In a dryer timer, a motor drives this gear, and friction passes the drive on to a cam. When the user turns the knob, the gear stands still and slips. Heights in mm from the cam's rim face, on which it rests.

- Cam hub: 10 diameter, rising 3.0; the gear is free on it.
- Cam rim: flat ring, radius 16.4 to 20, down to 18.4 in places.
- Steel shim, 20 inside and 28 outside: presses at height 2.0 with 30 N.
- Shaft: a ring, radius 8.4 to 9.9, hangs down to 1.8; a flange of radius 14 lies at 3.5.
- Driving pinion: module 0.8, 12 teeth, profile shift +0.3, nylon, 31.2 from the axis, teeth from −0.7 to 6.1. Required reduction 5.5.
- Slip torque 0.18 N m. The faces run dry.
- Flame class V-0. 300,000 a year.

A reduction of 5.5 from 12 teeth means 66 teeth, 52.8 mm in pitch diameter. Their profile shift of −0.3 answers the pinion's +0.3 and keeps the centre distance at 31.2 mm. At slip a tooth carries only 180 / 26.4 = 6.8 N, so a 3 mm face is ample.

I mould it in PBT-GF30 V0, a polyester, to run against the nylon pinion. The web is 1.5 mm thick, with a deeper rim and hub, and its flat underside is the clutch face on the cam.

On top, a ring from 10.2 to 14.2 mm radius is raised by 0.5 mm. It puts the shim at the required height of 2.0 mm, while the lower web inside it clears the shaft's hanging ring by 0.3 mm. The hub is bored 10.2 mm, so the wheel turns freely. The teeth lie in one mould half, and a pin gate feeds the web.

CAD program (CadQuery, mm):

```python
"""Cam wheel."""

from math import acos, cos, degrees, radians, sin, tan
import cadquery as cq

PLAY = 0.2
WAVE_OD = 28
SHIM_ID = 20
CLUTCH_SEAT = 0.5
COARSE = 0.8
SHIFT = 0.3
BACKLASH = 0.15
WHEEL_TEETH = 66
WEB = 1.5
WHEEL_W = 3
HUB_D = 10


def polar(length, angle):
    return length * cos(radians(angle)), length * sin(radians(angle))


def gear(module, teeth, shift):
    """Involute teeth of 20 degrees; the first points along x."""
    pitch, pressure = module * teeth / 2, radians(20)
    base, root, tip = pitch * cos(pressure), pitch + module * (shift - 1.25), pitch + module * (shift + 1)
    middle = (root + tip) / 2

    def flank(r, side, n):
        roll = acos(base / r)
        half = 90 / teeth + degrees((2 * shift * tan(pressure) - BACKLASH / 2) / teeth + tan(pressure) - pressure - tan(roll) + roll)
        return polar(r, 360 * n / teeth + side * half)

    outline = cq.Workplane("XY").moveTo(*flank(root, -1, 0))
    for n in range(teeth):
        outline = (
            outline
            .threePointArc(flank(middle, -1, n), flank(tip, -1, n))
            .threePointArc(polar(tip, 360 * n / teeth), flank(tip, 1, n))
            .threePointArc(flank(middle, 1, n), flank(root, 1, n))
            .threePointArc(polar(root, 360 * (n + 0.5) / teeth), flank(root, -1, n + 1))
        )
    return outline.close()


# Free on the cam's hub; the steel shim bears on its raised seat and presses it on the cam's rim
hub, rim, seat = HUB_D / 2 + WEB, COARSE * WHEEL_TEETH / 2 - 2 * WEB, WEB + CLUTCH_SEAT
inner, outer = SHIM_ID / 2 + PLAY, WAVE_OD / 2 + PLAY
profile = (
    cq.Sketch()
    .polygon([(hub, WHEEL_W), (hub, WEB), (inner, WEB), (inner, seat), (outer, seat), (outer, WEB),
              (rim, WEB), (rim + 0.05, WHEEL_W), (hub, WHEEL_W)])
    .vertices("<Y and (>>X[1] or >>X[2])").fillet(PLAY)
    .reset()
    .vertices("<Y and (<X or >>X[-2])").fillet(0.5)
    .reset()
)
recess = cq.Workplane("XZ").placeSketch(profile).revolve(360, (0, 0, 0), (0, 1, 0))

wheel = (
    gear(COARSE, WHEEL_TEETH, -SHIFT)
    .extrude(WHEEL_W)
    .cut(recess)
    .faces("<Z").workplane(origin=(0, 0, 0))
    .hole(HUB_D + PLAY)
)

result = wheel
```
